- Job: joins the cast foot of a painting robot to the steel column that it stands on.
- Datum: the robot's vertical waist axis and the face under the foot.
- Foot: 336 mm square, with 18 mm holes for M16 at (±140, ±140). Two 10 mm dowels at (−113, −150) and (113, 150) must stand 15 mm proud to locate it.
- Under the foot hangs a round lid of 320 mm, its screw heads reaching 9 mm down. The lid, and a motor above it, are taken out downward through the column.
- Column: four walls, 10 mm thick, with their outer faces on a 380 mm square.
- Load: 154 kg of robot. When the shoulder runs into its stop, an overturning moment of 5.2 kN m acts for an instant.
- Solvent booth; 300 a year.

The foot needs a flat, stiff face with a large hole in it, and the column below is steel. I therefore cut a 380 mm square from 22 mm S235 plate by laser, weld it to the walls and face it to 20 mm afterwards.

The hole is 324 mm wide, which leaves 2 mm round the lid. Between hole and edge 28 mm remain at the narrowest place, enough to cover the 10 mm walls.

The foot's screws go straight into the plate, so nobody has to hold nuts inside the column. The stop's blow pulls hardest when the waist has turned the arm over a corner: one screw then takes 5,200 / (0.28 × √2) = 13.1 kN. The screws stand 40 mm from the walls. A strip 60 mm wide, held by one wall only, would see 13,100 × 40 / 4,000 = 131 MPa, and S235 of this thickness yields at 225. The M16 threads run through the full 20 mm.

The dowel holes are blind, 15 mm deep, so a 30 mm dowel stands half out.

The model, in CadQuery:

```python
"""Pedestal top."""

import cadquery as cq

PEDESTAL_W = 380
PEDESTAL_TOP = 20
LID_HOLE = 324
BOLT_SQUARE = 280
DOWEL_HOLE, DOWEL_D, DOWEL_L = (113, 150), 10, 30
FOOT_BOLT_D = 16
DOWEL_SPOTS = [(-DOWEL_HOLE[0], -DOWEL_HOLE[1]), DOWEL_HOLE]

top = (
    cq.Workplane("XY")
    .rect(PEDESTAL_W, PEDESTAL_W)
    .extrude(-PEDESTAL_TOP)
    .faces(">Z").workplane(origin=(0, 0, 0))
    .hole(LID_HOLE)
    .faces(">Z").workplane(origin=(0, 0, 0))
    .rect(BOLT_SQUARE, BOLT_SQUARE, forConstruction=True)
    .vertices()
    .hole(FOOT_BOLT_D)
    .faces(">Z").workplane(origin=(0, 0, 0))
    .pushPoints(DOWEL_SPOTS)
    .hole(DOWEL_D, DOWEL_L / 2)
)

result = top
```
